Design the piece that keeps a ball bearing from dropping out of the underside of a camera head's turning column. The bearing is 32 mm outside, and its lower face is flush with the column's flat underside, our datum, which extends to 59 mm diameter. The outer ring's land starts at 27 mm diameter; inside it lie a recessed shield and the inner ring, which stands still, as does the 20 mm spindle below it. A fixed base lies 3.7 mm below the datum. From it a 4 mm stop pin rises to 0.7 mm below the datum, at 26.5 mm radius, and the column turns past it. A second 4 mm pin hangs from the column at the same radius. Someone lifting the head may pull with 200 N. Yearly need: 150.

Height is what is scarce here: 3.7 mm for plate and screw heads together. A flat ring of 1.5 mm DC01 under M3 button heads, 1.65 mm high, takes 3.15 mm and leaves 0.55 mm over the base.

The 28 mm bore bears on the outer ring only, with a 2 mm wide land, and stays well clear of the spindle. The outside is 47 mm, so its edge runs 1 mm inside the stop pins, whose inner sides lie at 24.5 mm radius.

Three screws sit at 20 mm radius. At 200 N each takes 67 N, about 5 mm from where the bearing pushes. On a strip 10 mm wide that is 333 N mm / 3.75 mm³ = 89 MPa, which mild sheet bears. The ring is laser cut, tumbled to take off the burr and zinc plated, with no tool to pay for.

The part in CadQuery (millimetres):

```python
"""Bearing retainer. z = 0 is its underside, 1.5 mm below the datum."""

import cadquery as cq

COLUMN_LIP_D = 28
RETAINER_D, RETAINER_T, RETAINER_SCREW_R = 47, 1.5, 20

result = (
    cq.Workplane("XY")
    .circle(RETAINER_D / 2)
    .circle(COLUMN_LIP_D / 2)
    .extrude(RETAINER_T)
    .cut(
        cq.Workplane("XY")
        .polarArray(RETAINER_SCREW_R, 60, 360, 3)
        .circle(3.4 / 2)
        .extrude(RETAINER_T)
    )
)
```
